Inside a robot's wrist, one hub has to carry the wrist on a ball bearing in the forearm's fork and, within it, a small cross shaft turning at up to 6,120 rpm. Distances run along the bend axis from the wrist centre: the wrist offers a 28 mm bore up to a seat face at 37 mm with three M3 threads on a 36 mm circle; a loose spacer, 48 mm outside and 45.1 mm inside, fills 37 to 42.7 mm; the 6809 bearing (45 × 58 × 7 mm) lies from 43 to 50 mm; and the shaft's two 688 bearings (8 × 16 × 5 mm) lie from 24 to 29 and from 47 to 52 mm. The reducer on the other side locates the wrist along the axis, up to 500 N acts across the hub, and we build 1,200 wrists a year.

Both bearing systems share one axis, so I turn their seats on one piece of C45. A 27.97 mm spigot centres it in the wrist's bore and the shoulder at 37 mm seats it.

The journal for the 6809 is 0.015 mm under 45, and the ring slides on it. A 48 mm collar begins at 50.3 mm. With the spacer ending at 42.7 mm, the ring has 0.3 mm free on each side, so it can't push against the reducer that locates the wrist.

Inside, two 16.01 mm seats take the small bearings, with a 14 mm bore between them that leaves a shoulder for each outer ring. The spigot starts at 24.5 mm, so the inner bearing stands 0.5 mm proud of it.

Three M3 screws pass lengthwise through the journal's wall. Their heads sit in 1.5 mm deep spot faces in the collar.

CAD program (CadQuery, mm):

```python
"""Wrist hub."""

import cadquery as cq

PILOT_PLAY = 0.03
CLEARANCE = {3: 3.4, 4: 4.5, 5: 5.5, 6: 6.6, 8: 9}
RING_SLIDE = 0.015
BEARING_FLOAT = 0.3
HUB_PLAY = 0.01
SHIM = (11, 1)
BEARINGS = {"6809": (45, 58, 7), "688": (8, 16, 5)}  # bore, outside, width
MITRE_BACK = 23
LINE_BORE = 28
WRIST_HUB_PILOT, WRIST_HUB_END = LINE_BORE, 52
WRIST_BEARING_LEVEL = 43
WRIST_HUB_SEAT = 37
WRIST_COLLAR = 48

_, CROSS_BEARING, CROSS_BEARING_WIDTH = BEARINGS["688"]
CROSS_BEARINGS = (MITRE_BACK + SHIM[1], WRIST_HUB_END - CROSS_BEARING_WIDTH)
WRIST_JOURNAL, WRIST_JOURNAL_END = BEARINGS["6809"][0], WRIST_BEARING_LEVEL + BEARINGS["6809"][2] + BEARING_FLOAT
WRIST_HUB_START, WRIST_HUB_STEP, WRIST_HUB_LUG = CROSS_BEARINGS[0] + 0.5, CROSS_BEARINGS[0] + CROSS_BEARING_WIDTH, WRIST_HUB_END - 1.5
EDGE = 0.3

pilot = (WRIST_HUB_PILOT - PILOT_PLAY) / 2
journal = (WRIST_JOURNAL - RING_SLIDE) / 2
collar = WRIST_COLLAR / 2
seat = (CROSS_BEARING + HUB_PLAY) / 2
bore = (CROSS_BEARING - 2) / 2

# A half section (radius, z) revolved about z, with every outer corner broken
outside = [
    (pilot - EDGE, WRIST_HUB_START),
    (pilot, WRIST_HUB_START + EDGE),
    (pilot, WRIST_HUB_SEAT),
    (journal - EDGE, WRIST_HUB_SEAT),
    (journal, WRIST_HUB_SEAT + EDGE),
    (journal, WRIST_JOURNAL_END),
    (collar - EDGE, WRIST_JOURNAL_END),
    (collar, WRIST_JOURNAL_END + EDGE),
    (collar, WRIST_HUB_END - EDGE),
    (collar - EDGE, WRIST_HUB_END),
]
inside = [
    (seat + EDGE, WRIST_HUB_END),
    (seat, WRIST_HUB_END - EDGE),
    (seat, CROSS_BEARINGS[1]),
    (bore + EDGE, CROSS_BEARINGS[1]),
    (bore, CROSS_BEARINGS[1] - EDGE),
    (bore, WRIST_HUB_STEP + EDGE),
    (bore + EDGE, WRIST_HUB_STEP),
    (seat, WRIST_HUB_STEP),
    (seat, WRIST_HUB_START + EDGE),
    (seat + EDGE, WRIST_HUB_START),
]
hub = cq.Workplane("XZ").polyline(outside + inside).close().revolve(360, (0, 0, 0), (0, 1, 0))

# screws, with their heads sunk into the collar
result = (
    hub.faces(">Z")
    .workplane(origin=(0, 0, WRIST_HUB_END))
    .polarArray(36 / 2, 0, 360, 3)
    .cboreHole(CLEARANCE[3], 6, WRIST_HUB_END - WRIST_HUB_LUG)
)
```
